- Stiffens the corner where a bumper's cross bar meets its arm, ahead of or behind a tractor's wheel.
- Datum: the corner between the arm's side and the bar's back, which meet at 90°.
- The arm is a 60 × 60 steel tube. A plate 4 thick caps it, and is welded to arm and bar right at the corner.
- The bar is a 40 × 40 × 3 tube with 6 mm outer corner radii. It runs 384 past the arm's side.
- Load: 1 kN pressed back on the bar's free end.
- Low over the ground, among mud and stones; people may touch it.
- 480 a year.

Pressed at its end, the bar tries to pivot about the arm's far edge, 444 from the load. A triangular plate in the corner spreads the joint from 60 to 124 wide. Taken at about 100 from that edge, it carries 1 × 444 / 100 = 4.4 kN, or 6.3 kN along its slope. Its narrowest section is 44 × 4, so the stress is about 36 MPa.

I make it of 4 mm S355 with 64 mm legs, laser-cut and welded to both tubes. The inner corner is cut back by 8 to clear the cap's weld. The two tips end in 6 mm flats, since a knife edge would burn away in welding.

Tumbling takes the sharp edges off before welding, because hands reach this corner.

The part in build123d (millimetres):

```python
"""Bumper gusset."""

from build123d import *

BUMPER_PLATE_T = 4
BUMPER_GUSSET = 64


def outline(points):
    """A face from corners (x, y) or (x, y, radius)."""
    if sum(a[0] * b[1] - a[1] * b[0] for a, b in zip(points, [*points[1:], points[0]])) < 0:
        points = points[::-1]
    with BuildSketch() as sketch:
        Polygon(*[p[:2] for p in points], align=None)
        for x, y, radius in (p for p in points if len(p) > 2):
            fillet(sketch.vertices().sort_by_distance((x, y, 0))[0], radius)
    return sketch.sketch


shape = [(8, 0), (BUMPER_GUSSET, 0), (BUMPER_GUSSET, 6), (6, BUMPER_GUSSET), (0, BUMPER_GUSSET), (0, 8)]
thickness = BUMPER_PLATE_T
holes = ()
windows = ()

with BuildPart() as part:
    with BuildSketch():
        add(outline(shape) if isinstance(shape, list) else shape)
        for corners in windows:
            add(outline(corners), mode=Mode.SUBTRACT)
        for diameter, centres in holes:
            with Locations(*centres):
                Circle(diameter / 2, mode=Mode.SUBTRACT)
    extrude(amount=thickness / 2, both=True)

result = part.part
```
